- A pair of these keeps a gripper's slider from turning and ties two drive plates to the wrist's neck. 40 a year.
- Datum: the front face of the rear plate, which an M4 screw holds from behind.
- The front plate begins 79 mm ahead and is 6 mm thick, with a 5.5 mm hole. A 14 mm spacer follows, then the aluminium neck, tapped M5, 13 mm deep.
- The aluminium slider has 8 mm bores, 24 mm long, and travels 17 mm.
- The rods stand 56 mm apart. The slider's drive turns with 1.4 N m and pulls with 1500 N, and at its peak with 2.6 N m and 2800 N, shared by both. It sits on the rear plate, which only the rods keep from turning.
- Dry and greased.

One stepped rod can do all three jobs, so plates and neck line up on the same two pieces. It is turned from 316 bar: one end is reduced to 5 mm and threaded, the other tapped M4, 11 mm deep. The guide is then ground to 7.95 mm, which leaves 0.05 mm in the slider. Ground steel also runs better in aluminium than aluminium would.

The shank is 79 mm long, and its shoulder sets the distance between the plates. The thin end is 29 mm long: 20 through plate and spacer, and 9 in the neck. Only its last 13 mm are threaded, so the plate sits on a plain shank.

At its peak the slider's torque puts 46 N on each rod, up to 35 mm ahead of the rear plate. That plate pushes back as hard, which bends the guide with 1.6 N m at most, or 33 N/mm². The grip's 1400 N presses on the shoulder's 19 mm² with 75 N/mm².

The model, in CadQuery:

```python
"""Guide rod. Joins the two drive plates, guides the slider, and screws into the neck.

z points toward the neck; the datum, the rear plate's front face, is at z = 57.
"""

import cadquery as cq

WRIST_BEARINGS = (156, 176.5)
JAW_PLATE_Z = 51
WRIST_PLATE_Z = 136
DRIVE_PLATE_T = 6
GUIDE_D = 8

back, tip, d = JAW_PLATE_Z + DRIVE_PLATE_T, WRIST_BEARINGS[0] + 9, GUIDE_D - 0.05
rod = (
    cq.Workplane("XY", origin=(0, 0, back))
    .circle(d / 2)
    .extrude(WRIST_PLATE_Z - back)
    .edges("<Z")
    .chamfer(0.4)
    .edges(">Z")
    .chamfer(0.3)
    .faces(">Z")
    .workplane()
    .circle(5 / 2)
    .extrude(tip - WRIST_PLATE_Z)
    .edges(">Z")
    .chamfer(0.6)
    .faces("<Z")
    .workplane()
    .hole(4, 11)
)

result = rod
```
